Each of two cranks on a robotic fish pulls a 0.6 mm nylon tendon. Between crank pin and tendon we need a connecting piece that turns on the pin and lets a technician set the tendon's length.

Datum is the pin's axis at the crank's face. The pin is a shoulder screw, 4 mm in diameter with 10 mm of shoulder. On it runs a flanged bush of 5.5 mm outside diameter, whose 0.75 mm flange lies against the crank. The tendon leaves square to the pin, 5 mm from the crank's face.

It passes through a hollow M4 adjuster, 30 mm long with a knurled head, and ends in a crimped sleeve, 3 mm across and 5 mm long, at the adjuster's tip. We want 8 mm of take-up, and it must stay as set. An M4 lock nut is 7 mm across flats and 5 mm high.

The pull reaches 28 N once a turn, in lake water. Twenty a year.

The pull is small, so the adjuster sets the size, not strength. A PETG print, made flat, has the tendon pulling along its layers.

The body is 52 mm long, 43 mm of it behind the pin's axis, 18 mm wide and 8.5 mm thick, which puts the tendon at mid-thickness: 0.75 + 4.25 = 5 mm from the crank. A 4.3 mm bore enters 36 mm from the rear end. With the adjuster screwed fully home, its tip and the crimped sleeve still fit, and the bore stops short of the bush.

The lock nut drops into a window 5.3 mm long and 7.2 mm wide, whose sides keep it from turning. So only the knurled head has to be turned, and the nut's nylon ring keeps the setting. Beside the window about 90 mm² of plastic is left: 28 / 90 = 0.3 MPa.

The bush's seat is reamed, as a printed hole would not hold it reliably. The end round the pin has a 9 mm radius.

The part in OpenSCAD (millimetres):

```openscad
// Link. Turns on the crank pin. The tendon runs through a hollow screw in its rear end, and a lock nut in its window keeps the setting.
//
// The origin is on the pin's axis, at the face that lies on the bush's flange: 0.75 mm out from the crank's face. Z points away from the crank.

$fn = 96;

LEAD_IN = 0.5;
LINK_L = 43;
LINK_W = 18;
LINK_T = 8.5;
LINK_NUT = 34;
LINK_SEAT = 5.5;
ADJUSTER_L = 30;
STOP_L = 5;

across = 7;  // M4 nut, across flats
high = 5;    // height with the nylon ring

corner = 4;
edge = 1;
eps = 0.01;

module block(x0, x1, y0, y1, z0, z1) {
    translate([x0, y0, z0])
        cube([x1 - x0, y1 - y0, z1 - z0]);
}

// A hole from the origin along Z, with a lead-in.
module bore(d, length, mouth = LEAD_IN) {
    translate([0, 0, -eps]) {
        cylinder(d = d, h = length + eps);
        cylinder(r1 = d / 2 + mouth + eps, r2 = d / 2, h = mouth + eps);
    }
}

// A round post with a chamfer at its top.
module post(r) {
    cylinder(r = r, h = LINK_T - edge);
    translate([0, 0, LINK_T - edge])
        cylinder(r1 = r, r2 = r - edge, h = edge);
}

module body() {
    hull() {
        post(LINK_W / 2);
        for (side = [-1, 1])
            translate([corner - LINK_L, side * (LINK_W / 2 - corner), 0])
                post(corner);
    }
}

difference() {
    body();

    bore(LINK_SEAT, LINK_T + eps);  // H7, for the bush

    block(-LINK_NUT, high + 0.3 - LINK_NUT, -across / 2 - 0.1, across / 2 + 0.1, -eps, LINK_T + eps);

    translate([-LINK_L, 0, LINK_T / 2])
        rotate([0, 90, 0])
            bore(4.3, ADJUSTER_L + STOP_L + 1);

    block(-18, -16.5, -LINK_W / 2 - eps, LINK_W / 2 - 4, LINK_T - 0.8, LINK_T + eps);
    for (x = [-30, -2])
        block(x - 5, x + 5, 5.2, 6.4, LINK_T - 0.8, LINK_T + eps);
}
```
